Each guide roller of a forklift's carriage turns on a pin that sits in a 45 mm bore through a 25 mm steel cheek. An M16 screw from the other side pulls the pin's shoulder against the cheek. Something must carry the screw's head across the open bore.

- Bore in the cheek: 45 mm. The pin ends 1 mm below the cheek's surface.
- Screw: M16 x 45, with a head 24 mm across, tightened to about 80 kN. It should engage the pin's thread by at least 24 mm.
- The roller carries up to 12.6 kN across the pin, rising and falling as the load comes and goes, so the clamping must not slacken.
- 480 a year: four a truck.

The screw's 80 kN presses down near the middle while the cheek holds up only the rim, so the cap works as a thick bending ring. That decides its height.

It is 60 mm across, which gives a 6.5 mm wide seat round the bore inside its chamfer, and has a 17.5 mm hole. At 16 mm thick it sees roughly 220 MPa on average over its section, and more at the hole's edge; drawn bar of this size yields at 300 MPa or so. At 10 mm the average would be about 550 MPa, and it would dish into the bore and let the screw go slack.

The thickness also suits the screw: 45 - 16 leaves 29 mm, of which 28 reach into the pin.

A plain ring with 1 mm chamfers comes off the lathe in one go, drilled and parted from bar. Free-cutting steel suits 480 a year, since nothing is welded to it.

The part in CadQuery (millimetres):

```python
"""Roller cap."""

import cadquery as cq

ROLLER_PIN = 45
ROLLER_CAP_T = 16  # it bridges the cheek's bore under the preload of its M16 screw
CLEAR = {3: 3.4, 4: 4.5, 5: 5.5, 6: 6.6, 8: 9, 10: 11, 12: 13.5, 16: 17.5}

bore = CLEAR[16]
outside = ROLLER_PIN + 15
length = ROLLER_CAP_T
edge = 1

result = (
    cq.Workplane("XY")
    .circle(outside / 2)
    .extrude(length)
    .edges("%CIRCLE")
    .chamfer(edge)
    .faces(">Z")
    .workplane()
    .hole(bore)
)
```
